Two small push buttons side by side trim a toy motor's speed up and down, and this is the cap that a child's finger presses, 200,000 a year. Take the top of its key switch's plunger as zero: the plunger is 3.5 mm across and travels 0.25 mm at 1.6 N, and the switch body starts 1.5 mm below. The cover's underside is at 1.4 mm and its outer face at 3.0 mm; its opening is a 5.1 mm circle with a slot 2.1 mm wide that runs to the second button's circle, 8 mm away. The cap has to be found by touch, stay on the plunger during assembly, and never fall out of the cover.

Nothing but the plunger carries this cap, so it has to grip it. Three crush ribs in a 3.7 mm socket overlap the plunger by 0.04 mm, which holds without a tight tolerance on the whole bore.

A flange of 5.8 mm can't pass the 5.1 mm opening, so the cap is captive even if it comes off. The flange's top lies 0.4 mm under the cover. Its lower edge is 0.6 mm above the switch body, more than the 0.25 mm of travel.

The visible part is 4.6 mm across, with a tongue 1.6 mm wide that fills its half of the slot and stops it from turning. It stands 0.8 mm proud, and a shallow dish, 0.5 mm deep, guides the finger. It is moulded in ABS and parted through the flange. A 2 mm core pin hollows it, which leaves 1.2 mm under the dish and avoids a sink mark there.

CAD program (OpenSCAD, mm):

```openscad
// Trim button. With z from the top of its key switch's plunger, on which it is pressed.

$fn = 96;

PITCH = 8;
PLAY = 0.1;  // round the plunger, and from the tongue's end to the middle between the two buttons
BOX_TOP = 15.5;
WALL = 1.6;
BUTTON_D = 4.6;
BUTTON_H = 2.8;
BOARD_TOP = 7.5;
KEY_H = 5;
KEY_PLUNGER = 3.5;
eps = 0.01;

// A trim button, with a tongue toward its twin.
module button_outline() {
    circle(d = BUTTON_D);
    translate([-0.8, 0]) square([1.6, PITCH / 2 - PLAY]);
}

FLANGE_Z = BOX_TOP - WALL - 0.4;  // captive under the cover; like BOX_TOP and BOARD_TOP, from a zero 12.5 below the plunger's top
CRUSH = 0.04;
CRUSH_R = 0.6;

module plunger_socket() {
    // three crush ribs grip a key's plunger
    translate([0, 0, -1])
        linear_extrude(1)
            difference() {
                circle(KEY_PLUNGER / 2 + PLAY);
                for (a = [0, 120, 240])
                    rotate(a)
                        translate([KEY_PLUNGER / 2 + CRUSH_R - CRUSH, 0])
                            circle(CRUSH_R);
            }
}

flange = FLANGE_Z - BOARD_TOP - KEY_H;

difference() {
    union() {
        translate([0, 0, -0.9])
            linear_extrude(flange + 0.9) {
                circle(BUTTON_D / 2 + 0.6);
                translate([-1.4, 0]) square([2.8, PITCH / 2 - PLAY]);
            }
        translate([0, 0, flange - eps])
            linear_extrude(BUTTON_H + eps)
                button_outline();
    }
    translate([0, 0, flange + BUTTON_H + 2.5])
        sphere(3);
    plunger_socket();
    translate([0, 0, -eps])
        cylinder(h = flange + BUTTON_H - 1.7 + eps, r1 = 1, r2 = 0.95);
}
```
